Prop under the outer side of a coil bobbin in a guitar pickup.

- Datum: centre of the baseplate's top face; x lengthwise, y across, z up.
- Fills the height from the plate to the bobbin's flat underside at z = 3, so that the bobbin stands level with the 3 mm magnet under its other side.
- Steel poles reach out to y = −11.75 on one side. On the other, the plate starts to bend upward at y = −17.1.
- Pegs of the bobbin, 1.5 mm across at x = ±30, y = −12.75, stop it lengthwise.
- Clamped by the bobbin's screws; at worst it takes the whole 100 N of a hand on the cover.
- The plate close by, at x = 0, reaches about 250 °C for a short time while the cover is soldered. Then comes a wax bath at 65 °C.
- Must not affect the magnetic field.
- 100,000 a year, for a cheap product.

Heat decides the material. Common moulding plastics such as ABS soften near 100 °C, and the plate beside the solder gets far hotter than that. Steel would disturb the field. Maple is non-magnetic, bears a short soldering heat and is cheap as strip.

The strip is planed to 3 mm, the height to be filled, and sawn to length. There are no holes or steps, so it needs no tooling and can go in any way round on its flat.

It is 5 mm wide and lies from y = −17 to −12. That is 0.25 mm clear of the poles and 0.1 mm clear of the plate's bend, so it lies flat. At 56 mm long it drops between the pegs with 1.25 mm of play at each end, loose enough for a sawn length.

The full 100 N over 56 x 5 mm is 0.36 MPa, which maple carries easily across the grain.

The part in FreeCAD (millimetres):

```python
"""Spacer. The origin is the middle of its underside, at x = 0, y = -14.5, z = 0 from the baseplate's datum."""

import FreeCAD as App
import Part
from FreeCAD import Vector

BAR_T = 3                                       # as thick as the magnet
SPACER_L = 56
SPACER_W = 5

spacer = Part.makeBox(SPACER_L, SPACER_W, BAR_T, Vector(-SPACER_L / 2, -SPACER_W / 2, 0))

result = spacer
Part.show(result)
```
